- Two of these hold a satellite module down in its open tray on a small quadcopter.
- Datum: middle of the tray, level with its rim.
- The module's ceramic antenna is 16 mm wide, and its top stands 2 mm above the rim. The module sits on soft tape. Contact near the middle of the antenna is unwelcome.
- On each side is a boss 4.6 mm across, centred at 11.5 mm, its top 1.6 mm above the rim, with a pilot hole for an M2 plastics screw 4 mm long and 3.8 mm across the head.
- The bands sit 7.4 mm apart, centre to centre.
- In a crash each takes about 4.7 N upward: the module is 4.8 g, and a fall of 2 m stopped within 10 mm throws it up with 200 times its weight, shared by two bands.
- 600 a year, in a material that radio waves pass.

A metal strap would screen the antenna, so the band is PA12, sintered.

It is an arch 4 mm wide and 1.2 mm thick at the middle, thinning to about 0.9 mm at the feet. Its underside meets the ceramic only at the two edges, 8 mm from the middle, and rises to 3.2 mm above the rim at the middle. That leaves 1.2 mm of air over the centre of the antenna. The two bands leave a 3.4 mm gap between them.

The feet are flat, 0.8 mm thick, and rest on the bosses. Each has a 2.2 mm hole, so the 4 mm screw keeps 3.2 mm of thread in the tray. Their outer corners are rounded to follow the boss.

At 4.7 N strength is no issue (half of it on each side, 1.6 mm from the edge of the screw's head, bends the 4 x 0.8 mm foot to 9 MPa, and PA12 bears about 45), but a thin arch could split between layers as it is screwed down. It is therefore sintered lying on its side, so that every layer runs the full length of the arch.

CAD program (FreeCAD, mm):

```python
"""Tray band. Arches over the satellite module and bears on the edges of its patch; z = 0 on the tray's rim, and y = 0 in the middle of the band's own width, 3.7 mm from the tray's middle."""

import FreeCAD as App
import Part
from FreeCAD import Vector

M2_CLEAR = 2.2
PATCH = (16, 2)
BOSS_X, BOSS_D = 11.5, 4.6
BOSS_RISE, BAND_FOOT = 1.6, 0.8
BAND_W, BAND_T, BAND_SEAT = 4, 1.2, BOSS_RISE + BAND_FOOT

end, foot = BOSS_X + BOSS_D / 2, BOSS_X - BOSS_D / 2
y = -BAND_W / 2
under = Part.Arc(Vector(-foot, y, BOSS_RISE), Vector(PATCH[0] / 2, y, PATCH[1]), Vector(foot, y, BOSS_RISE))
crown = under.value((under.FirstParameter + under.LastParameter) / 2) + Vector(0, 0, BAND_T)
over = Part.Arc(Vector(foot + 0.3, y, BAND_SEAT), crown, Vector(-foot - 0.3, y, BAND_SEAT))
right = Part.makePolygon([
    Vector(foot, y, BOSS_RISE),
    Vector(end, y, BOSS_RISE),
    Vector(end, y, BAND_SEAT),
    Vector(foot + 0.3, y, BAND_SEAT),
])
left = Part.makePolygon([
    Vector(-foot - 0.3, y, BAND_SEAT),
    Vector(-end, y, BAND_SEAT),
    Vector(-end, y, BOSS_RISE),
    Vector(-foot, y, BOSS_RISE),
])
profile = Part.Face(Part.Wire([under.toShape()] + right.Edges + [over.toShape()] + left.Edges))
band = profile.extrude(Vector(0, BAND_W, 0))

corners = [e for e in band.Edges if abs(e.CenterOfMass.x) > end - 0.1 and e.BoundBox.ZLength > BAND_FOOT / 2]
band = band.makeFillet(1.8, corners)

for x in (-BOSS_X, BOSS_X):
    band = band.cut(Part.makeCylinder(M2_CLEAR / 2, BAND_FOOT + 2, Vector(x, 0, BOSS_RISE - 1)))

result = band
Part.show(result)
```
